A powered leg frame pushes on the wearer's thigh through this part, at the front or the back. The thigh is about 480 mm round, with a 6 mm foam cushion between. A bar, 15 mm deep toward the thigh and 18 mm high with 2.5 mm rounded edges, passes level behind the part, its middle 101.5 mm from the centre of the thigh's curve. The part slides along this bar and is fixed by a 4.76 mm ring pin pushed in toward the thigh; the pin's locking ball sits 22.2 mm under its head, with 5 mm of tip beyond. A strap, 38 x 1.5 mm, runs round the thigh 28 mm below the bar's middle and must be held here. The push is up to 71 N at the strap's height, and mean pressure must stay below 20 kPa. Nothing hard may touch the skin. 40 a year.

Pressure sets the size. A face 72 mm high that spans 50° of an 82 mm radius has about 5,150 mm², so 71 N gives 14 kPa. The radius is that of a 480 mm thigh plus the foam.

Curve, socket and strap tunnel come out in one piece of sintered PA12, without tooling. The wall is 8 mm thick, because the strap runs inside it: a tunnel 38.6 mm wide and 2.8 mm high leaves 2.2 mm of nylon toward the thigh and 3 mm outside. No strap edge or slot then reaches the skin.

The socket is 26 mm square and takes the bar with 0.1 mm a side, to be eased to a push fit. Since the push comes 28 mm below the bar's middle, it twists the socket by 2 N m, and a gusset 10 mm thick carries this down into the pad. The pin's ball springs out in a 9 mm bore behind the cushion. The pin's own hole is printed at 4.8 mm and then drilled out to 4.9 mm, from the outside through both walls of the socket. As printed it would leave the pin only 0.02 mm a side, which sintered nylon can't hold; drilled, it leaves 0.07 mm. The face reaches 15 mm above the bar's middle and 57 mm below it, to lie round the strap.

The part in build123d (millimetres):

```python
"""Thigh pad. The origin is the centre of the thigh's curve, level with the bar's middle; x points to the bar, y up."""

from math import cos, radians, sin
from build123d import *

SNUG = 0.1                          # a side, in the bar's socket, which is eased with a file to a push fit
CUFF_H = 18
CUFF_T = 15
CUFF_X = 100
BAR_ROUND = 2.5                     # the edges of the bar, and the corners of its socket
THIGH_R = 82
THIGH_SHIFT = -9
PAD_T, PAD_ARC, PAD_TOP, PAD_H, PAD_EAR, PAD_CORNER, SLEEVE, SLEEVE_END = 8, 25, 15, 72, 3.5, 4, 26, 104
PAD_SKIN, TUNNEL_T, STRAP_PLAY = 2.2, 2.8, 0.3      # the strap is threaded through a tunnel in the pad's wall
STRAP_W = 38
STRAP_DOWN = 28
DETENT_HOLE = 4.8                   # as printed; drilled out to 4.9 for the 4.76 pin
DETENT_GRIP = 22.2
DETENT_ROOM = 9
BOTTOM = (Align.CENTER, Align.CENTER, Align.MIN)
CUT = Mode.SUBTRACT


def rods(places, d, z0, z1, mode=Mode.ADD):
    with Locations(*[(x, y, min(z0, z1)) for x, y in places]):
        Cylinder(d / 2, abs(z1 - z0), align=BOTTOM, mode=mode)


def holes(places, d, z0, z1):
    rods(places, d, z0, z1, CUT)


def spun(point, angle):
    c, s = cos(radians(angle)), sin(radians(angle))
    return point[0] * c - point[1] * s, point[0] * s + point[1] * c


def strip_section(start, heading, steps, t):
    """A bent strip seen along y. It starts at (x, z); a step is a straight length, or (degrees to the left, radius of the middle line)."""
    here, sides = Vector(*start), ([], [])
    way = lambda a: Vector(cos(radians(a)), sin(radians(a)))
    for step in steps:
        if isinstance(step, tuple):
            angle, radius = step
            hand = 90 if angle > 0 else -90
            centre = here + way(heading + hand) * radius
            stations = [(centre - way(heading + f * angle + hand) * radius, heading + f * angle) for f in (0, 0.5, 1)]
        else:
            stations = [(here, heading), (here + way(heading) * step, heading)]
        for side, off in zip(sides, (t / 2, -t / 2)):
            side.append([p + way(a + 90) * off for p, a in stations])
        here, heading = stations[-1]
    edges = [Edge.make_line(*p) if len(p) == 2 else Edge.make_three_point_arc(*p) for side in sides for p in side]
    ends = [Edge.make_line(sides[0][k][k], sides[1][k][k]) for k in (0, -1)]
    return Plane.XZ * Face(Wire(edges + ends))


ACROSS = Rot(0, 90, 0)


def arc_path(radius, t, half_angle):
    """Start, heading and step of a piece of ring about y, on the +x side; radius is its inside."""
    return spun((radius + t / 2, 0), -half_angle), 90 - half_angle, [(2 * half_angle, radius + t / 2)]


def arc_section(radius, t, half_angle):
    return strip_section(*arc_path(radius, t, half_angle), t)


SLEEVE_X = SLEEVE_END - THIGH_SHIFT

with BuildPart() as pad:
    extrude(Pos(0, PAD_TOP, 0) * arc_section(THIGH_R, PAD_T, PAD_ARC), PAD_H, dir=(0, -1, 0))
    fillet([e for e in pad.edges().filter_by(Plane.XZ) if e.geom_type == GeomType.LINE], PAD_CORNER)
    with BuildSketch(Plane.YZ.offset(THIGH_R + 3)):
        RectangleRounded(SLEEVE, SLEEVE, 2.5)
    extrude(amount=SLEEVE_X - THIGH_R - 3)
    chamfer(pad.faces().sort_by(Axis.X)[-1].edges(), 1)
    with BuildSketch(Plane.XY):     # gusset under the sleeve
        Polygon((THIGH_R + 4, 1 - SLEEVE / 2), (THIGH_R + 4, -SLEEVE / 2 - 24), (THIGH_R + PAD_T, -SLEEVE / 2 - 24), (SLEEVE_X - 10, 1 - SLEEVE / 2), align=None)
    extrude(amount=5, both=True)
    band, wide = Pos(0, -STRAP_DOWN, 0), STRAP_W / 2 + STRAP_PLAY
    extrude(band * arc_section(THIGH_R + PAD_SKIN, TUNNEL_T, PAD_ARC + 1), wide, both=True, mode=CUT)
    for s in (-1, 1):       # the tunnel's mouths, between the ears
        extrude(band * Rot(0, s * PAD_ARC, 0) * arc_section(THIGH_R + PAD_SKIN + 1, PAD_T, PAD_EAR), wide, both=True, mode=CUT)
    with BuildSketch():
        with Locations((CUFF_X - THIGH_SHIFT - CUFF_T / 2, 0)):
            RectangleRounded(CUFF_T + 2 * SNUG, CUFF_H + 2 * SNUG, BAR_ROUND)
    extrude(amount=SLEEVE, both=True, mode=CUT)
    with Locations(ACROSS):
        holes([(0, 0)], DETENT_ROOM, THIGH_R - 1, SLEEVE_X - DETENT_GRIP)       # room for the pin's ball, under the foam
        holes([(0, 0)], DETENT_HOLE, THIGH_R, SLEEVE_X)

result = pad.part
```
